- Keeps the ends of a generator rotor's field coils from flying outward.
- Datum: the shaft's axis and the two end faces of the rotor core, 400 mm apart.
- A 5 mm plate lies on each end face. Beyond it the coil's head is 32 mm thick. The head's outer side is 140 mm from the axis, measured along the pole.
- Three supports serve each of the four poles, at −42, 0 and +42 mm across it. There the core has room from 140 to 160 mm, below the damper bars.
- Each head is about 3 kg of copper, centred 110 mm from the axis. At 1,500 rpm it pulls with 3 × 157² × 0.11 = 8.1 kN, or 2.7 kN a support.
- Both ends must be able to take a balance weight, 25 mm across and 8 mm thick, with an M8 × 20 bolt.
- 1,800 a year.

A straight bar through the core can hold the coil heads at both ends of a pole, and the pull at one end doesn't depend on a weld. I saw it from 16 mm bright C45 bar. Only the two threads are left to machine.

Its length is 400 + 2 × (5 + 32) = 474 mm, so each end covers the full thickness of a coil head. The bar lies directly on the head's outer side, from 140 to 156 mm.

Each end is a short cantilever. The pull acts midway along the head, 21 mm from the core's face: 2,700 × 21 / (π × 16³ / 32) = 141 MPa. C45 yields above 300 MPa.

Both ends are tapped M8, 14 mm deep. An 8 mm weight leaves 12 mm of the bolt for the thread. The drilling ends 18 mm in, while the highest bending is 37 mm in, where the bar is solid. The rotor thus gets its two balancing planes without separate balancing rings.

CAD program (FreeCAD, mm):

```python
"""Coil support. Its ends stand over the coil heads and take their centrifugal force.

Built about its own axis, which lies 148 mm from the shaft's, measured along the pole; z = 0 is midway between the core's end faces.
"""

import FreeCAD as App
import Part
from FreeCAD import Vector

CORE_L = 400
COIL_BUILD = 32
DAMPER_PLATE_T = 5
SUPPORT_D = 16
BALANCE_THREAD = 14
Z = Vector(0, 0, 1)
BOTH = (-1, 1)


def boss(d, starts, way, length):
    """Cylinders that stand on the points."""
    return [Part.makeCylinder(d / 2, length, p, way) for p in starts]


def blind_threads(d, core, points, way, depth):
    """Tapped holes, drilled half their size deeper."""
    return boss(d, points, way, depth) + boss(core, points, way, depth + d / 2)


SUPPORT_L = CORE_L + 2 * (DAMPER_PLATE_T + COIL_BUILD)

part = Part.makeCylinder(SUPPORT_D / 2, SUPPORT_L, Vector(0, 0, -SUPPORT_L / 2))
for end in BOTH:
    for hole in blind_threads(8, 6.8, [Z * (end * SUPPORT_L / 2)], Z * -end, BALANCE_THREAD):
        part = part.cut(hole)

result = part.removeSplitter()
Part.show(result)
```
